- Keeps two rod-end balls apart on a shared pin, so that the limbs they belong to stay at their own centres.
- Ball centres: 17 mm apart. Each ball is 12.95 mm wide, and its flat end face is 6.4 mm in outside diameter.
- Pin: 4.97 mm in diameter, pushed through after the spacer has been held in place by hand.
- The balls and the spacer together stand in a 30 mm gap and must not jam there.
- Sixteen a year, for indoor use.

The length follows from the balls: 17 − 12.95 = 4.05 mm. The whole stack is then 2 × 12.95 + 4.05 = 29.95 mm, which leaves 0.05 mm in the gap. At these sizes it drops in by hand but hardly rattles. The usual ±0.1 mm on a turned length could make the stack 30.05 mm and jam it, so the length is toleranced 4.05 +0/−0.05 mm. The balls and the fork vary too: if a stack is still tight in its fork, its spacer is rubbed down on fine abrasive paper on a flat plate until it drops in.

What I can choose is the outside. At 7 mm, with 0.3 mm chamfers, the flat end is 6.4 mm across and matches the balls' faces, so the full ring bears. The bore is 5.1 mm. That is looser than the balls' own, because the spacer locates nothing across the pin and should never be what stops the pin going in.

It is turned and parted off from 303 stainless bar, so both faces come out square to the bore, and it won't rust against the pin.

The model, in build123d:

```python
"""Pin spacer."""

from build123d import *

BALL_PLAY = 0.05
BALL_PITCH = 17
GAP = 13
SPACER_D, SPACER_BORE, SPACER_L = 7, 5.1, BALL_PITCH - GAP + BALL_PLAY
outside = SPACER_D
bore = SPACER_BORE
length = SPACER_L
edge = 0.3

with BuildPart() as ring:
    with BuildSketch():
        Circle(outside / 2)
        Circle(bore / 2, mode=Mode.SUBTRACT)
    extrude(amount=length)
    if edge:
        chamfer(ring.edges().filter_by(GeomType.CIRCLE).group_by(SortBy.RADIUS)[-1], edge)

result = ring.part
```
